Stacked 203 mm high, 400 of these sheets form the stator core of a 3,000 rpm servo motor, which makes 800,000 sheets a year. From the motor's axis: the eight-pole rotor is 92 mm across with 93 mm end plates and sends 4.3 mWb through a tooth; the aluminium housing's bore is 168 mm, must still grip at 125 °C, and has a 5 mm clocking pin that stands 2.5 mm into it at the bottom. Twelve coils sit round twelve teeth, their nearest wire, 1.38 mm thick, centred 8 mm from the tooth's centre line and between 50.8 and 72.6 mm out, over a 0.25 mm liner. A 4 mm winding needle enters from the bore, and 2.8 mm insulator pegs stand 79 mm out behind each tooth.

At 3,000 rpm eight poles reverse the flux 400 times a second, so the core is built from thin electrical steel, M400-50A, 0.5 mm thick. At 800,000 sheets a year a progressive die is the only sensible process.

The teeth are 14 mm wide: 4.3 mWb / (14 x 200 mm) gives 1.5 T. That leaves 0.31 mm between iron and enamel for the liner. The slot floor runs straight between its corners and leaves about 10 mm of yoke at its corners, the least anywhere except over the pin's groove, where 7.9 mm remain.

The bore of 94 mm clears the rotor by 1 mm. Slot mouths of 4.6 mm pass the needle. The outside is 168.28 mm, so that the stack still grips a hot aluminium housing. The groove, 5.1 mm wide, takes the pin, and twelve 3 mm holes take the insulators' pegs.

The model, in CadQuery:

```python
"""Stator lamination."""

import math
import cadquery as cq

SLOTS = 12
STATOR_D = 168
STATOR_SHRINK = 0.28  # the housing goes on at 150 C; 0.08 is left with both at 125 C, and its wall bears 95 MPa when cold
STATOR_BORE = 94
SHEET = 0.5
TOOTH_WIDE = 14
TOOTH_NECK = 49
SLOT_FLOOR = 73.85  # along the tooth's flank; the floor leans over the coil's first turn, and leaves room there for the liner
SLOT_MOUTH = 4.6
SLOT_LIP = 48.2
LOCK_GROOVE_WIDE = 5.1
LOCK_GROOVE_DEEP = 3
PIN_HOLE = 3
PIN_CIRCLE_R = 79


def turned(point, degrees):
    c, s = math.cos(math.radians(degrees)), math.sin(math.radians(degrees))
    return (point[0] * c - point[1] * s, point[0] * s + point[1] * c)


HALF_SLOT = 180 / SLOTS


def slot_corners():
    """The walls and floor of the slot on +x, from one tooth's neck round to the other's."""
    neck, foot = (turned((u, -TOOTH_WIDE / 2), HALF_SLOT) for u in (TOOTH_NECK, SLOT_FLOOR))
    return [(neck[0], -neck[1]), (foot[0], -foot[1]), foot, neck]


def slot_outline():
    start = STATOR_BORE / 2 - 1
    return [(start, -SLOT_MOUTH / 2), (SLOT_LIP, -SLOT_MOUTH / 2), *slot_corners(), (SLOT_LIP, SLOT_MOUTH / 2), (start, SLOT_MOUTH / 2)]


def lock_groove():
    floor, beyond, half = LOCK_GROOVE_DEEP - STATOR_D / 2, -STATOR_D / 2 - SHEET, LOCK_GROOVE_WIDE / 2
    return [(-half, beyond), (half, beyond), (half, floor), (-half, floor)]


slot = cq.Workplane("XY").polyline(slot_outline()).close().extrude(SHEET).val()
slots = cq.Workplane("XY").polarArray(0, 0, 360, SLOTS).eachpoint(lambda loc: slot.moved(loc))
groove = cq.Workplane("XY").polyline(lock_groove()).close().extrude(SHEET)

lamination = (
    cq.Workplane("XY")
    .circle((STATOR_D + STATOR_SHRINK) / 2)
    .circle(STATOR_BORE / 2)
    .polarArray(PIN_CIRCLE_R, HALF_SLOT, 360, SLOTS)
    .circle(PIN_HOLE / 2)
    .extrude(SHEET)
    .cut(slots)
    .cut(groove)
)

result = lamination
```
